This wall closes one end of a frame that hangs in buffer with 20% methanol, at 4 to 60 °C, and holds four upright cassettes. With x outward from its outer face, y across from the middle and z up from the foot, the cassettes are 13.6 mm thick at 18.3 mm pitch, stand at z = 8.5 and end at x = -4.5, with foam spreading their faces; 3 mm side plates bear at y = ±40.5, on M4 screws reaching 5 mm in at x = -6, z = 16.5 and 102.5. An M4 x 6 plug over 1 mm of washers stands at x = 3.6, y = -8, z = 118 and takes 15 N, a thin sleeved lead climbs to it from either side edge at z = 98, and two tank notches, 5.5 mm wide at y = ±11, carry the wall at z = 108.5 from x = 12.5 outward; 500 a year.

Five ribs form the four slots. Moulding them along x keeps the slots parallel: 0.5 degrees of draft over 10 mm opens them by under 0.2 mm. ABS suits the buffer and the warm rinse.

A slot is 14.8 mm wide for easy entry. Ramped guides 0.6 mm high, at z = 36 and 80, narrow it to 13.7 mm at the cassette's ends, so the spread faces bear there and the cassette stands upright.

The outer ribs are left thick at the four screw pads, which are tapped M4 after moulding, and set back by 2 mm between them. Where a tapped hole opens into a slot, the flank is recessed by 0.5 mm for burrs.

The ledge is cored from below to skins of about 2 mm, because a solid one would sink. It stays solid round the plug's 6 mm deep blind hole for a brass insert, with 3.5 mm of plastic under it against buffer. Two stepped prongs, 5 mm wide, rest in the notches. Grooves 1.8 mm wide take the lead.

The model, in CadQuery:

```python
"""Anode wall."""

import cadquery as cq
from math import radians, sqrt, tan

DRAFT = 0.5
SLOPE = tan(radians(DRAFT))
LENGTH, WIDTH, HEIGHT = 220, 81, 118
WALL, RIB_DEPTH, RIB_LEAD_IN, ROOT_R = 3.5, 10, 0.8, 0.9
SPREAD = RIB_DEPTH * SLOPE  # what the draft takes off a rib's flank at its end
SLOTS, SLOT, SLOT_PITCH = 4, 14.8, 18.3
SLOT_Y = [(n - (SLOTS - 1) / 2) * SLOT_PITCH for n in range(SLOTS)]
GUIDE_Z, GUIDE_LENGTH, GUIDE_RAMP = (36, 80), 14, 10  # ramped guides on the ribs' flanks narrow each slot to the closed cassette
SILL_Z, SILL = 8.5, 3  # the sill runs under all four slots
FOOT_Z, FOOT_WIDTH = 5.5, 77
RELIEF, RELIEF_Z = 2, (21, 97)  # between the pads that carry the plates
LEDGE_WIDTH, LEDGE_HEIGHT, LEDGE_R, LEDGE_BLEND = 65, 9.5, 1, 2
LEDGE_MIDDLE, LEDGE_OUT, LEDGE_END = 8, 7, 4  # how far it stands out between the prongs, beside them and at its ends
LEDGE_Z = HEIGHT - LEDGE_HEIGHT
PRONG_Y, PRONG_WIDTH, STEP_OUT, PRONG_OUT, PRONG_HEIGHT = 11, 5, 16, 25, 5.5
SKIN, CORE_X = 2, 0.5  # the ledge is cored out from below
BOSS_D, BOSS_OUT, BOSS_Y, BOSS_Z = 6, 1.5, 35.5, (25, 89.5)
EJECTOR_D, EJECTOR_DEPTH, EJECTOR_Z = 9, 0.4, 111.5
LEAD_GROOVE, LEAD_DEPTH, LEAD_HOLE, LEAD_X = 1.8, 1, 1.5, -0.1
PLUG_X, PLUG_Y = 3.6, 8  # the plug stands off the middle, which keys the tank's lid
INSERT_HOLE = 6  # deep; it is blind, so that no buffer reaches brass
SCREW_Z = (16.5, 102.5)
SCREW_X = 104
BURR_ROOM, BURR_DEPTH = 5, 0.5  # where a tapped hole opens into an outer slot, the rib's flank is set back
TOP_RUN = 98
CLOSED = 13.6
THREAD = 4
SCREW_LENGTH = 8  # 5 of thread, which bears twice what breaks the nylon screw; its tip stays 0.6 short of the outer slot
INSERT_D = 5


def lead_grooves():
    """Grooves in a wall's outer face, which take the sleeved lead."""
    across = cq.Workplane("YZ").center(0, TOP_RUN).rect(WIDTH + 2, LEAD_GROOVE).extrude(-LEAD_DEPTH)
    up = (
        cq.Workplane("YZ")
        .center(0, (TOP_RUN + LEDGE_Z) / 2)
        .rect(LEAD_GROOVE, LEDGE_Z - TOP_RUN)
        .extrude(-LEAD_DEPTH)
    )
    return across.union(up)


def ledge_cores(side):
    """Three pockets under a ledge, which drain downward. It stays closed under the plug, which stands on that side in y."""
    near, inner, outer = PLUG_Y - INSERT_D / 2 - SKIN, PLUG_Y + INSERT_D / 2 + SKIN, LEDGE_WIDTH / 2 - SKIN
    middle = LEDGE_MIDDLE - SKIN - CORE_X - 1
    return (
        cq.Workplane("XY", origin=(0, 0, LEDGE_Z))
        .polyline([(CORE_X, inner), (LEDGE_OUT - SKIN, inner), (LEDGE_END - SKIN + 0.5, outer), (CORE_X, outer)])
        .close()
        .polyline([(CORE_X, -outer), (LEDGE_END - SKIN + 0.5, -outer), (LEDGE_OUT - SKIN, -inner), (CORE_X, -inner)])
        .close()
        .moveTo(CORE_X + 1 + middle / 2, side * (near - inner + SKIN) / 2)
        .rect(middle, near + inner - SKIN)
        .extrude(LEDGE_HEIGHT - SKIN, taper=DRAFT)
        .edges()
        .filter(lambda edge: LEDGE_Z + 1 < edge.Center().z < HEIGHT - SKIN - 1)
        .fillet(0.8)
        .edges(">Z")
        .fillet(0.5)
    )


def make_ledge():
    """The ledge with its two stepped prongs, which rest in the tank's notches."""
    lean = (LEDGE_OUT - LEDGE_END) / (LEDGE_WIDTH / 2 - PRONG_Y)
    end = LEDGE_END / (1 - lean * SLOPE)  # where the slanted front meets the drafted end
    half = [
        (LEDGE_MIDDLE, PRONG_Y),
        (LEDGE_OUT, PRONG_Y),
        (end, LEDGE_WIDTH / 2 - end * SLOPE),
        (0, LEDGE_WIDTH / 2),
    ]
    ledge = (
        cq.Workplane("XY")
        .polyline(half + [(x, -y) for x, y in reversed(half)])
        .close()
        .extrude(2 * HEIGHT)
    )
    tip = PRONG_WIDTH / 2 - PRONG_OUT * SLOPE
    for y in (-PRONG_Y, PRONG_Y):
        ledge = ledge.union(
            cq.Workplane("XY")
            .polyline([(0, y - PRONG_WIDTH / 2), (PRONG_OUT, y - tip), (PRONG_OUT, y + tip), (0, y + PRONG_WIDTH / 2)])
            .close()
            .extrude(2 * HEIGHT)
        )
    # seen from the side: the drafted underside, the prongs' step and the drafted top
    profile = (
        cq.Workplane("XZ")
        .polyline([
            (0, LEDGE_Z),
            (PRONG_OUT, LEDGE_Z + PRONG_OUT * SLOPE),
            (PRONG_OUT, LEDGE_Z + PRONG_HEIGHT - PRONG_OUT * SLOPE),
            (STEP_OUT, LEDGE_Z + PRONG_HEIGHT - STEP_OUT * SLOPE),
            (STEP_OUT, HEIGHT - STEP_OUT * SLOPE),
            (0, HEIGHT),
        ])
        .close()
        .extrude(LEDGE_WIDTH, both=True)
    )

    def is_corner(edge):
        return edge.BoundingBox().zlen > 1 and 0.1 < edge.Center().x < STEP_OUT - LEDGE_BLEND

    return (
        ledge.intersect(profile)
        .edges()
        .filter(is_corner)
        .fillet(LEDGE_BLEND)
        .edges()
        .filter(lambda edge: edge.Center().x > 0.1 and not is_corner(edge))
        .fillet(LEDGE_R)
    )


def pockets(places, width, height):
    """Drafted rectangular pockets, which have their nominal size at x = 0 and widen toward the ribs' ends."""
    return (
        cq.Workplane("YZ", origin=(-RIB_DEPTH, 0, 0))
        .pushPoints(places)
        .rect(width + 2 * SPREAD, height + 2 * SPREAD)
        .extrude(RIB_DEPTH, taper=DRAFT)
    )


def make_gaps():
    """All that is open between and beside the ribs."""
    slots = pockets([(y, SILL_Z + WALL * SLOPE + HEIGHT / 2) for y in SLOT_Y], SLOT, HEIGHT)

    lead_ins = cq.Workplane("YZ", origin=(-RIB_DEPTH, 0, 0))
    top = HEIGHT + 0.5
    reach = SLOT / 2 + RIB_LEAD_IN + 0.5 + sqrt(2) * SPREAD
    for y in SLOT_Y:
        lead_ins = lead_ins.polyline([(y - reach, top), (y, top - reach), (y + reach, top)]).close()
    lead_ins = lead_ins.extrude(RIB_DEPTH, taper=DRAFT)

    guides = cq.Workplane("YZ")
    root, rise = 1, (SLOT - CLOSED) / 2  # the guides are rooted in the ribs
    long = GUIDE_LENGTH / 2 + root / tan(radians(GUIDE_RAMP))
    short = GUIDE_LENGTH / 2 - rise / tan(radians(GUIDE_RAMP))
    for y in SLOT_Y:
        for z in GUIDE_Z:
            for flank in (-1, 1):
                foot, crest = y + flank * (SLOT / 2 + root), y + flank * (SLOT / 2 - rise)
                guides = guides.polyline(
                    [(foot, z - long), (foot, z + long), (crest, z + short), (crest, z - short)]
                ).close()
    guides = guides.extrude(-RIB_DEPTH, taper=DRAFT)

    under_sill = pockets([(0, 0)], 2 * SLOT_Y[-1] + SLOT, 2 * (SILL_Z - SILL))
    reliefs = pockets(
        [(-WIDTH / 2, sum(RELIEF_Z) / 2), (WIDTH / 2, sum(RELIEF_Z) / 2)], 2 * RELIEF, RELIEF_Z[1] - RELIEF_Z[0]
    )
    behind_wall = cq.Workplane("YZ", origin=(-WALL, 0, 0)).rect(2 * WIDTH, 4 * HEIGHT).extrude(-RIB_DEPTH)
    return slots.union(lead_ins).cut(guides).union(under_sill).union(reliefs).intersect(behind_wall)


def make_wall_moulding(side):
    """The end wall as moulded. Its outer face is x = 0, and everything is drafted from there."""
    wall = (
        cq.Workplane("YZ")
        .polyline([
            (-FOOT_WIDTH / 2, 0),
            (FOOT_WIDTH / 2, 0),
            (WIDTH / 2, FOOT_Z),
            (WIDTH / 2, HEIGHT),
            (-WIDTH / 2, HEIGHT),
            (-WIDTH / 2, FOOT_Z),
        ])
        .close()
        .extrude(-RIB_DEPTH, taper=DRAFT)
        .cut(make_gaps())
    )

    def is_root(edge):
        center = edge.Center()
        return (
            abs(center.x + WALL) < 0.01
            and 1 < center.z < HEIGHT - 0.1
            and abs(center.y) < WIDTH / 2 - RELIEF
        )

    wall = wall.edges().filter(is_root).fillet(ROOT_R)
    wall = wall.edges("<X").chamfer(0.5)

    ejectors = (
        cq.Workplane("YZ", origin=(-WALL, 0, 0))
        .pushPoints([(y, EJECTOR_Z) for y in SLOT_Y])
        .circle(EJECTOR_D / 2)
        .extrude(EJECTOR_DEPTH)
    )
    wall = wall.cut(ejectors)

    burr_rooms = cq.Workplane("YZ", origin=(-RIB_DEPTH, 0, 0))
    flank = SLOT_Y[-1] + SLOT / 2
    for z in SCREW_Z:
        burr_rooms = burr_rooms.polyline([
            (flank - BURR_DEPTH, z - BURR_ROOM / 2 - 2 * BURR_DEPTH),
            (flank + BURR_DEPTH, z - BURR_ROOM / 2),
            (flank + BURR_DEPTH, z + BURR_ROOM / 2),
            (flank - BURR_DEPTH, z + BURR_ROOM / 2 + 2 * BURR_DEPTH),
        ]).close()
    burr_rooms = burr_rooms.extrude(RIB_DEPTH - WALL, taper=DRAFT)
    wall = wall.cut(burr_rooms).cut(burr_rooms.mirror("XZ"))

    for y in (-BOSS_Y, BOSS_Y):
        for z in BOSS_Z:
            boss = cq.Solid.makeCone(
                BOSS_D / 2, BOSS_D / 2 - 0.2, BOSS_OUT, cq.Vector(0, y, z), cq.Vector(1, 0, 0)
            )
            wall = wall.union(cq.Workplane(obj=boss))

    insert_hole = (
        cq.Workplane("XY", origin=(PLUG_X, side * PLUG_Y, HEIGHT))
        .circle(INSERT_D / 2)
        .extrude(-INSERT_HOLE)
    )
    return wall.union(make_ledge()).cut(lead_grooves()).cut(ledge_cores(side)).cut(insert_hole)


side = -1

lead_hole = cq.Workplane("XY", origin=(LEAD_X, 0, HEIGHT)).circle(LEAD_HOLE / 2).extrude(-LEDGE_HEIGHT)
screw_holes = (
    cq.Workplane("XZ", origin=(0, -WIDTH / 2, 0))
    .pushPoints([(SCREW_X - LENGTH / 2, z) for z in SCREW_Z])
    .circle(THREAD / 2)
    .extrude(-SCREW_LENGTH)
)
wall = make_wall_moulding(side).cut(lead_hole).cut(screw_holes).cut(screw_holes.mirror("XZ"))

result = wall
```
